Rear half of a through rod in an air cylinder. It clamps the piston and is guided at the back of the body.
- Datum: the end face that bears on the piston (5.5 mm bore, 0.3 mm edge chamfer).
- The front half enters it with a 5.48 mm pilot to 2.5 mm deep, then an M5 stud to 12 mm. Tightening is at 2.5 N m, from the far end.
- It runs in an 8 mm plain bush and a rod seal with a wiper, and is pushed through both from inside at assembly.
- At the end of the outstroke the wiper's edge is 117.1 mm from the datum, and the end stop may give another 1.5 mm. The wiper must always run on a full round.
- At most 137 mm long.
- Damp air; 4,000 a year.

The wiper sets the length. It can reach 118.6 mm from the piston, and the rod must still be round there. I end the full round at 119.15 mm, where the ramps of the spanner flats begin. The flats themselves start at 120 mm and are 3 mm long, so the rod is 123 mm. The flats are 7 mm across.

A 5.5 mm counterbore, 5 mm deep, takes the pilot and keeps the two halves in line. The M5 thread follows to 14 mm deep, which leaves 2 mm beyond the stud, so the end face comes tight on the piston before the stud bottoms. That face carries the clamp, so its outer edge is broken by only 0.1 mm.

The tip narrows by 0.4 mm on the radius at 30 degrees, to open the seal's lips as it goes through. If the flats ended in square steps, these would be 0.49 mm high and would cut the lips behind it. So each flat runs out into the round in a 30-degree ramp 0.85 mm long, with its edge polished smooth.

The material is 303 stainless, for damp air. Both ends are turned, then the outside is ground to 7.98 mm and polished for bush and seal.

CAD program (CadQuery, mm):

```python
"""Rear rod. A piloted, tapped socket at z = 0; a seal lead-in and spanner flats at the tip."""

import math
import cadquery as cq

ROD_D = 8
TAP_DRILL = {4: 3.3, 5: 4.2, 6: 5, 8: 6.8}
DRILL_POINT = 118
EDGE = 0.3  # broken edges and lead-ins
SHOULDER_EDGE = 0.1  # leaves the face that clamps the piston its full width
SEAL_LEAD = 30  # slope of the cones and ramps that seals pass, degrees
PISTON_BORE = 5.5
ROD_GROUND_D = ROD_D - 0.02  # f7
JOINT_M = 5
REAR_ROD_L = 123  # its inner end is clamped on the piston
SOCKET_PILOT, SOCKET_THREAD, SOCKET_DRILL = 5, 14, 16
FLATS_AF, FLATS_L, TIP_LEAD = 7, 3, 0.4  # at full stroke the ramps of the rear flats stay 2 outside the wipers


def cone_length(step):
    """Length of a seal lead-in that changes the radius by step."""
    return step / math.tan(math.radians(SEAL_LEAD))


def point_length(d):
    """Length of a twist drill's point."""
    return d / 2 / math.tan(math.radians(DRILL_POINT / 2))


def turned(*corners):
    """A solid revolved about z, from (diameter, z) corners."""
    return (
        cq.Workplane("XZ")
        .polyline([(d / 2, z) for d, z in corners])
        .close()
        .revolve(360, (0, 0, 0), (0, 1, 0))
    )


core = TAP_DRILL[JOINT_M]
socket = turned(
    (0, 0), (PISTON_BORE + 2 * EDGE, 0), (PISTON_BORE, EDGE), (PISTON_BORE, SOCKET_PILOT),
    (JOINT_M, SOCKET_PILOT), (JOINT_M, SOCKET_THREAD), (core, SOCKET_THREAD),
    (core, SOCKET_DRILL), (0, SOCKET_DRILL + point_length(core)))
rod = turned(
    (0, 0), (ROD_GROUND_D - 2 * SHOULDER_EDGE, 0), (ROD_GROUND_D, SHOULDER_EDGE),
    (ROD_GROUND_D, REAR_ROD_L - cone_length(TIP_LEAD)), (ROD_GROUND_D - 2 * TIP_LEAD, REAR_ROD_L), (0, REAR_ROD_L)).cut(socket)

# Each flat runs out in a ramp that the seal's lips slide up; its edge is polished smooth
flats_z = REAR_ROD_L - FLATS_L
flat = [(FLATS_AF / 2, flats_z), (ROD_D, flats_z - cone_length(ROD_D - FLATS_AF / 2)), (ROD_D, REAR_ROD_L), (FLATS_AF / 2, REAR_ROD_L)]
for side in (-1, 1):
    rod = rod.cut(
        cq.Workplane("YZ").polyline([(side * y, z) for y, z in flat]).close().extrude(ROD_D, both=True)
    )

result = rod
```
